A plastic cover shuts in the belts of a robot's lower arm, and we need the seal under it. The arm must keep out dust and splashes.

Use x aft and z up from the lower joint. The arm's outline is a 44 mm radius round (0, 0) and a 36 mm radius round (-36.9, 181.3), joined by a bowed 212 mm arc aft and a hollow 95 mm arc in front. The metal land starts 1.5 mm inside that outline. The cover's rim faces it with a 1.3 mm gap.

That gap is set by 5 mm wide pads on the cover, which run from the edge to each screw and stand on the land. Screws: (-14.7, 202.5), (-54.3, 155.3), (42.7, 101.5), (-15.9, 77.7), (-32.3, 21.8), (35.7, -15.6). Belts run inside, so stay within 6 mm of the outline, or within 6 mm of a screw. The land also has openings for the motors, which come to 3.4 mm from the centres of the screws at (-15.9, 77.7) and (42.7, 101.5). The cover is light and its screws get 0.1 N m only. 150 a year.

With screws at 0.1 N m in a plastic cover, the seal has to be soft. Closed-cell sponge 2 mm thick, squeezed to the 1.3 mm gap, loses about a third of its height and needs little force. Being closed-cell, it doesn't soak up water at the cut edges.

It is one closed ring, laser cut from sheet, since the outline is all arcs and no die has to be paid for at 150 a year. The sponge is EPDM, as chloroprene gives off hydrogen chloride under the laser.

The outer edge follows the land, 1.5 mm inside the arm's outline, and the inner edge lies 4.4 mm inside, so the ring is 2.9 mm wide. At each screw a 5.2 mm notch from the edge clears the cover's pad, and the ring passes on the inner side of the screw. No screw hole then opens into the sealed space. Behind each screw only 1.7 mm of sponge is left; these are the places to watch when fitting it. At (-15.9, 77.7) and (42.7, 101.5) the motors' openings reach under the sponge, and only 3.4 - 2.6 = 0.8 mm of it bears on metal. A ring that slips inward by that much leaks, so the sheet is bought with a self-adhesive back, and the ring is stuck to the cover's rim, close against the pads. The ring fits only one way up, so it is cut with the adhesive on the cover's side, which is the top as drawn. Rounded inner corners lead into the narrow places behind the screws, so that the ring doesn't tear there.

The part in OpenSCAD (millimetres):

```openscad
// Drive cover gasket, drawn flat and unsqueezed: x runs aft, y is the arm's z (up), and the thickness runs along z, from the land toward the cover.

$fn = 96;

function polar(radius, angle, centre = [0, 0]) = centre + radius * [cos(angle), sin(angle)];

LOWER_ARM = 185;
LEAN = 11.5;
J2 = [0, 0];
J3 = polar(LOWER_ARM, 90 + LEAN);  // the arm's upper joint: x, z from the lower one, J2
LAND_INSET = 1.5;
SPONGE = 2;
COVER_PAD = 5;  // a cover stands on a pad at each screw, which sets the squeeze
ARM_J2_RADIUS = 44;
ARM_J3_RADIUS = 36;
ARM_REAR_RADIUS = 212;
ARM_FRONT_RADIUS = 95;
ARM_RIM = 4.4;
SCREW_BOSS = 4.3;
ROOM_FILLET = 3.2;
DRIVE_COVER_SCREWS = [[-14.7, 202.5], [-54.3, 155.3], [42.7, 101.5], [-15.9, 77.7], [-32.3, 21.8], [35.7, -15.6]];

// The point ahead of the lower arm at these distances from its two axes.
function arc_centre(from_j2, from_j3) =
    polar(from_j2, 90 + LEAN + acos((pow(from_j2, 2) + pow(LOWER_ARM, 2) - pow(from_j3, 2)) / (2 * from_j2 * LOWER_ARM)));

function heading(from, to) = atan2(to[1] - from[1], to[0] - from[0]);

// Points along an arc in steps of at most a degree, without its last point.
function arc(centre, radius, start, end) =
    let (steps = ceil(abs(end - start)))
    [for (i = [0 : steps - 1]) polar(radius, start + (end - start) * i / steps, centre)];

// Round at both axes, with a bowed back and a hollow front.
function arm_outline(inset = 0) =
    let (
        rear = arc_centre(ARM_REAR_RADIUS - ARM_J2_RADIUS, ARM_REAR_RADIUS - ARM_J3_RADIUS),
        front = arc_centre(ARM_FRONT_RADIUS + ARM_J2_RADIUS, ARM_FRONT_RADIUS + ARM_J3_RADIUS)
    )
    concat(
        arc(J2, ARM_J2_RADIUS - inset, heading(J2, front), heading(rear, J2) + 360),
        arc(rear, ARM_REAR_RADIUS - inset, heading(rear, J2), heading(rear, J3)),
        arc(J3, ARM_J3_RADIUS - inset, heading(rear, J3), heading(J3, front) + 360),
        arc(front, ARM_FRONT_RADIUS + inset, heading(front, J3), heading(front, J2))
    );

function closest_on_line(spot, a, b) =
    a + (b - a) * max(0, min(1, (spot - a) * (b - a) / ((b - a) * (b - a))));

function closest_point(outline, spot) =
    let (
        count = len(outline),
        points = [for (i = [0 : count - 1]) closest_on_line(spot, outline[i], outline[(i + 1) % count])],
        gaps = [for (p = points) norm(p - spot)],
        least = min(gaps)
    )
    [for (i = [0 : count - 1]) if (gaps[i] == least) points[i]][0];

// What is left of an outline between the bosses of its screws.
module inside_rim(outline, screws, boss) {
    difference() {
        polygon(outline);
        for (spot = screws)
            translate(spot) circle(boss);
    }
}

// An outline with a notch from its edge to each screw.
module between_pads(outline, screws, width) {
    difference() {
        polygon(outline);
        for (spot = screws)
            hull()
                for (end = [spot, closest_point(outline, spot)])
                    translate(end) circle(d = width);
    }
}

module arm_room(screws) {
    offset(r = ROOM_FILLET) offset(delta = -ROOM_FILLET)
        inside_rim(arm_outline(ARM_RIM), screws, SCREW_BOSS);
}

// It passes inside the screws.
module arm_gasket_outline(screws) {
    difference() {
        between_pads(arm_outline(LAND_INSET), screws, COVER_PAD + 0.2);
        arm_room(screws);
    }
}

thickness = SPONGE;  // the top is self-adhesive, and is stuck to the cover's rim

linear_extrude(thickness)
    arm_gasket_outline(DRIVE_COVER_SCREWS);
```
